This pulley carries one end of a rescue robot's track; eight are needed a year, for dust and gravel, with a peak torque of 50 Nm and 300 N of weight. Measured outward from the inboard bearing's outer face, two bonded bearing cups (66 mm outside, 13.5 mm long) have their outer faces at 0 and 162 mm, the first bare for 3 mm to centre a ring gear that seats at 7 mm with four M5 screws on 92 mm; a fixed case rim, 146 to 149.6 mm in diameter, reaches in to 12 mm against a 3 mm felt ring. Outside the case, a fixed pinion guard comes up to 7.2 mm; from there to 16 mm, the guard and the motor plate leave a 160 mm bore for the drum. The T10 belt runs at 79.6 mm pitch radius with teeth 96 mm wide and an 8 × 6 mm rib, both centred on 71 mm; a side plate with a 96 mm hole lies from 150 to 154 mm, a 92.6 mm bush turns on the part from 156 mm, and another pulley, for the flipper's belt, seats at 166 mm with four M5 screws on 77 mm, centred by a 66 mm pilot that enters the bore by 3.6 mm.

A pitch radius of 79.6 mm means 50 teeth. The peak belt pull is 50 / 0.0796 = 628 N; on six teeth alone that is about 0.5 MPa, so plastic teeth will do. PA12 powder printing makes drum, hub and seal groove in one piece without a mould.

The drum runs from 7 to 147 mm, 3 mm short of the side plate; its rim starts at 8 mm, 0.8 mm clear of the pinion guard. Its rim is 2.9 mm thick under the tooth gaps and stands on ten 2 mm webs with round openings. A groove 10 mm wide takes the belt's rib, and the wall is thickened behind it. The gear end is closed, and its plain rim overlaps the case with 0.6 mm on each side of the case's wall.

The 66.4 mm pockets leave room for epoxy round the cups. A 92 mm neck passes the side plate and carries the bush. The M5 screws go into melted-in inserts, since printed threads would wear.

CAD program (FreeCAD, mm):

```python
"""Main pulley. A spoked T10 drum with a groove for the belt's rib, a neck for the flipper pulley, and toward the gear a closed end whose plain rim overlaps the gear case."""

import math
import FreeCAD as App
import Part
from FreeCAD import Vector

PRINT_GAP = 0.4  # across a printed hole, for what slides in or is bonded with epoxy
CHANNEL = 34
PLATE_T = 4
INNER_Z = CHANNEL + PLATE_T
BELT_PITCH = 10
PITCH_RISE = 0.93
TOOTH_H = 2.5
HUB_TEETH = 50
HUB_R = HUB_TEETH * BELT_PITCH / math.tau - PITCH_RISE
TRACK_Z = 125
RIB = (8, 6)
PULLEY_Z, DRUM_Z, NECK_Z, NECK_D = 54, (61, 201), 220, 92
SPIGOT_D, CUP_PROUD, GEAR_PCD, NECK_PCD = 76, 3, 92, 77
SPOKE_EYE_D, SPOKE_EYE_R, SPOKE_EYE_PITCH = 26, 49, 38
BEARINGS = {"6908": (40, 62, 12)}
OUTER_BEARING_Z, CUP_LIP, CUPS = 204, 1.5, {"6908": (66, 56)}  # a cup's outside and its lip's bore
GEAR_CASE_R = 73
CASE_T = 1.8
CASE_H = 28
DRUM_ROOM = 80
EDGE_GUIDE_R = HUB_R - 0.5
LABYRINTH_GAP, FELT_T, FELT_SQUEEZE = 0.6, 3, 0.8
SEAL_GROOVE = (2 * (GEAR_CASE_R - LABYRINTH_GAP), 2 * (GEAR_CASE_R + CASE_T + LABYRINTH_GAP))
FELT_Z = INNER_Z + CASE_H - FELT_SQUEEZE
INSERTS = {5: (6, 8)}
O, Z = Vector(0, 0, 0), Vector(0, 0, 1)


def polar(r, angle):
    return r * math.cos(math.radians(angle)), r * math.sin(math.radians(angle))


def circle_of(count, pcd, start=0):
    return [polar(pcd / 2, start + 360 * k / count) for k in range(count)]


def level(points, z):
    return [Vector(x, y, z) for x, y in points]


def t10_wheel(teeth):
    """The face of a T10 pulley."""
    r = teeth * BELT_PITCH / math.tau - PITCH_RISE
    groove = [(r, -3), (r - TOOTH_H - 0.1, -1.9), (r - TOOTH_H - 0.1, 1.9), (r, 3)]
    corners = [level([polar(q, 360 * k / teeth + math.degrees(t / q)) for q, t in groove], 0) for k in range(teeth)]
    edges = []
    for k, (these, following) in enumerate(zip(corners, corners[1:] + corners[:1])):
        edges += [Part.LineSegment(a, b).toShape() for a, b in zip(these, these[1:])]
        crown = Vector(*polar(r, 360 * (k + 0.5) / teeth), 0)
        edges.append(Part.Arc(these[-1], crown, following[0]).toShape())
    return Part.Face(Part.Wire(edges))


def insert_seats(m, points, along, depth=None):
    d, length = INSERTS[m]
    return [Part.makeCylinder(d / 2, depth or length + 3, point, along) for point in points]


def wall(rows, start, edge, outward):
    """Points (r, z) along a stepped wall, with its free corners chamfered; those beside an inner step under 2 mm long stay sharp."""
    points, ends = [], [start] + [z for _, z in rows]
    for k, (d, z) in enumerate(rows):
        cuts = []
        for j in (k - 1, k + 1):
            drop = outward * (d - rows[j][0]) / 2 if 0 <= j < len(rows) else 2 * edge
            groove = 0 < j < len(rows) - 1 and ends[j + 1] - ends[j] < 2
            cuts.append(0 if groove else round(max(min(edge, drop / 2), 0), 2))
        r = d / 2
        points += [(r - outward * cuts[0], ends[k]), (r, ends[k] + cuts[0])] if cuts[0] else [(r, ends[k])]
        points += [(r, z - cuts[1]), (r - outward * cuts[1], z)] if cuts[1] else [(r, z)]
    return points[:1] + [b for a, b in zip(points, points[1:]) if math.dist(a, b) > 1e-6]


def section(outside, inside=(), start=0, edge=0.5):
    """The half section of a round piece, to be revolved about Z."""
    outer = wall(outside, start, edge, 1)
    inner = wall(inside, start, edge, -1) if inside else [(0, start), (0, outside[-1][1])]
    points = [Vector(r, 0, z) for r, z in outer + inner[::-1]]
    return Part.Face(Part.makePolygon(points + points[:1]))


def cup_pockets(number, low, high, end, start=0):
    """The half section of a pulley's bore, for bearings whose outer faces lie at low and high."""
    (outside, _), depth = CUPS[number], BEARINGS[number][2] + CUP_LIP + PRINT_GAP
    d = outside + PRINT_GAP
    return section([(d + 1, start + 0.5), (d, low + depth), (54, high - depth), (d, end - 0.5), (d + 1, end)], start=start, edge=0)


low, high, end, groove, seat = (z - PULLEY_Z for z in (*DRUM_Z, NECK_Z, TRACK_Z, OUTER_BEARING_Z))
rim, felt = HUB_R - TOOTH_H - 3, FELT_Z + FELT_T - PULLEY_Z

# toothed drum with its spokes, which start inside the wall of the central tube
drum = t10_wheel(HUB_TEETH).extrude(Z * (high - low)).translated(Z * low)
drum = drum.cut(Part.makeCylinder(rim, high - low, Z * low))
spoke_start = 28
spoke = Part.makeBox(rim + 1 - spoke_start, 2, high - low, Vector(spoke_start, -1, low))
pulley = drum.multiFuse([spoke.rotated(O, Z, 36 * k) for k in range(10)])
eyes = [Part.makeTorus(SPOKE_EYE_R, SPOKE_EYE_D / 2, Z * (groove + k * SPOKE_EYE_PITCH)) for k in (-1, 0, 1)]
pulley = pulley.cut(eyes)

# central tube, bosses, closed end, plain rim and the backing of the rib's groove
core = section([(SPIGOT_D, low), (GEAR_PCD + 16, low + 4), (SPIGOT_D, low + 13), (60, high - 6), (NECK_D, end)], start=CUP_PROUD)
bosses = [Part.makeCylinder(7, 13, point) for point in level(circle_of(4, GEAR_PCD, 45), low)]
closed_end = section([(2 * rim + 2, low + 1.5)], start=low, edge=0)
plain_rim = section([(2 * EDGE_GUIDE_R, felt + CASE_T)], [(SEAL_GROOVE[0] - 2 * CASE_T, felt + CASE_T)], low, 0)
backing = section([(2 * rim + 2, groove + 8)], [(2 * rim - 9, groove + 8)], groove - 8, 0)
rounds = [face.revolve(O, Z, 360) for face in (core, closed_end, plain_rim, backing)]
pulley = pulley.multiFuse(rounds + bosses).removeSplitter()

# seal groove, rib groove, bearing pockets and insert seats
seal_groove = section([(2 * DRUM_ROOM, low + 1), (SEAL_GROOVE[1], felt)], [(SEAL_GROOVE[0], felt)], edge=0)
rib_groove = section([(2 * HUB_R + 2, groove + RIB[0] / 2 + 1)], [(2 * (HUB_R - RIB[1]) - 1, groove + RIB[0] / 2 + 1)], groove - RIB[0] / 2 - 1, 0)
pockets = cup_pockets("6908", 0, seat + BEARINGS["6908"][2], end, CUP_PROUD)
for face in (seal_groove, rib_groove, pockets):
    pulley = pulley.cut(face.revolve(O, Z, 360))
pulley = pulley.cut(insert_seats(5, level(circle_of(4, GEAR_PCD, 45), low), Z) + insert_seats(5, level(circle_of(4, NECK_PCD), end), -Z, 14))

result = pulley.removeSplitter()
Part.show(result)
```
